Four M10 bolts hold the machine's body to its lifting carriage. On the carriage side, each passes through a 50 x 50 mm steel tube with 3 mm walls, which would cave in under the bolt. Something has to carry the clamp force from one wall to the other.

The carriage and the body are both large weldments, and their bolt positions can miss each other by 2 mm in any direction. The body's own holes are 11 mm, so all of that error must be taken up here. Under the bolt's head lies a washer of 10.5 x 20 x 2 mm.

Clamp force is 15 kN a bolt, which holds the body by friction. The carriage is painted and works outdoors. Eighty pieces a year.

This is a plain ring under compression. Its bore follows from the 2 mm error: 10 + 2 x 2 = 14 mm. The outside is 18 mm. Even with the bolt right over to one side, the 20 mm washer reaches 8 mm from the sleeve's axis and still covers the 7 mm radius of the bore.

The length is 50 mm, flush with both faces of the tube, so the sleeve can be welded into a hole through both walls. The seams are then ground flush, as the washer lies over one and the body against the other.

The ring's section is 100 mm², and 15 kN puts 149 MPa on it. With the bolt 2 mm to one side, 30 Nm of bending on a section modulus of 363 mm³ adds 83 MPa, which makes 232 MPa at the edge. S235 yields at 235 MPa and leaves nothing for the scatter of a torque wrench, so the sleeve must be of S355. The full preload of an 8.8 bolt, about 27 kN, would bring 417 MPa there and pass that yield point too, so the tightening torque has to be kept to the 15 kN. Sawing it from tube leaves nothing to turn.

The part in OpenSCAD (millimetres):

```openscad
// Beam sleeve.

$fn = 96;

beam_sleeve = [14, 18];  // bore, outside: an M10 bolt floats 2 in it, as welded frames stray
chassis_tube = [50, 50, 3];
box = chassis_tube[0];
eps = 0.01;

module ring(bore, outside, length) {
    difference() {
        cylinder(d = outside, h = length, center = true);
        cylinder(d = bore, h = length + 2 * eps, center = true);
    }
}

ring(beam_sleeve[0], beam_sleeve[1], box);
```
